A loader attachment has a shallow welded box frame. This part closes the front of the box and joins its bottom to its top. Heights are from the box's underside, widths from its middle.

- End plates stand at ±584 mm. The top plate's underside is at 505 mm.
- A square beam, 80 mm high, runs along the bottom behind this part.
- Two uprights, 230 to 242 mm either side, come forward through this part's plane above 453 mm.
- Over the middle 660 mm the top plate runs on forward as a hood. Its front edge is bent down to 453 mm, 40 mm ahead of this part, and the uprights are welded into it.
- Between the uprights, hose fittings reach up to 463 mm in this plane.
- Two cylinders lie across the opening. Their levers and pins swing through the plane between 148 and 399 mm high, out to 492 mm either side.
- Ears under the beam at ±343 mm each bring in up to 37 kN sideways and 6 kN down.
- Outdoor use; 600 a year.

The part has to be a frame round a large opening, because levers, cylinders and fittings all pass through its plane. I laser cut it in one piece from 6 mm S355, 1,168 × 505 mm, so the corners between bottom, sides and top have no seams.

The window is 1,020 × 355 mm. It clears the levers by 18 mm at each side, 68 mm below and 36 mm above. Its corners have a 30 mm radius, since the frame's bending turns through them.

What is left is an 80 mm band along the bottom, which covers the beam's full height, 74 mm at each side and 70 mm along the top.

The fittings stand higher than the window's top edge. The top band is therefore cut away for 484 mm in the middle. Its two ends butt against the uprights' outer faces and are welded there, so the uprights pass the load to the top plate's hood, which carries it on past the gap.

The model, in CadQuery:

```python
"""Front plate."""

from math import cos, radians, sin
import cadquery as cq

SKIN_T = 6
TOP_T = 10  # the top plate is the frame's top chord
FRAME_W, FRAME_H, WINDOW_R = 1180, 515, 30
BEAM_W = 80
INNER_W, INNER_H = FRAME_W - 2 * SKIN_T, FRAME_H - TOP_T
PIVOT_X, PIVOT_Y = 223, 343
TOE = 3.5  # a lever's angle when shut
SWING = 55  # from shut to open
LEVER_PIN = (-135, 100)
STOP_AT = 38


def arm_point(x, y, angle=TOE):
    """A point that swings with a lever, seen from above: how far ahead of the box's rear face, and how far from its middle."""
    a = radians(angle)
    return PIVOT_X + x * cos(a) - y * sin(a), PIVOT_Y + x * sin(a) + y * cos(a)


OPEN_PIN = arm_point(*LEVER_PIN, TOE + SWING)
STOP_Y = OPEN_PIN[1] - STOP_AT

window = (
    cq.Workplane("XY", origin=(0, FRAME_H / 2, 0))
    .box(FRAME_W - 2 * BEAM_W, FRAME_H - 2 * BEAM_W, SKIN_T)
    .edges("|Z")
    .fillet(WINDOW_R)
)
# open under the hood
opening = cq.Workplane("XY", origin=(0, INNER_H, 0)).box(2 * STOP_Y, INNER_H, SKIN_T)

plate = (
    cq.Workplane("XY")
    .box(INNER_W, INNER_H, SKIN_T, centered=(True, False, True))
    .cut(window)
    .cut(opening)
)

result = plate
```
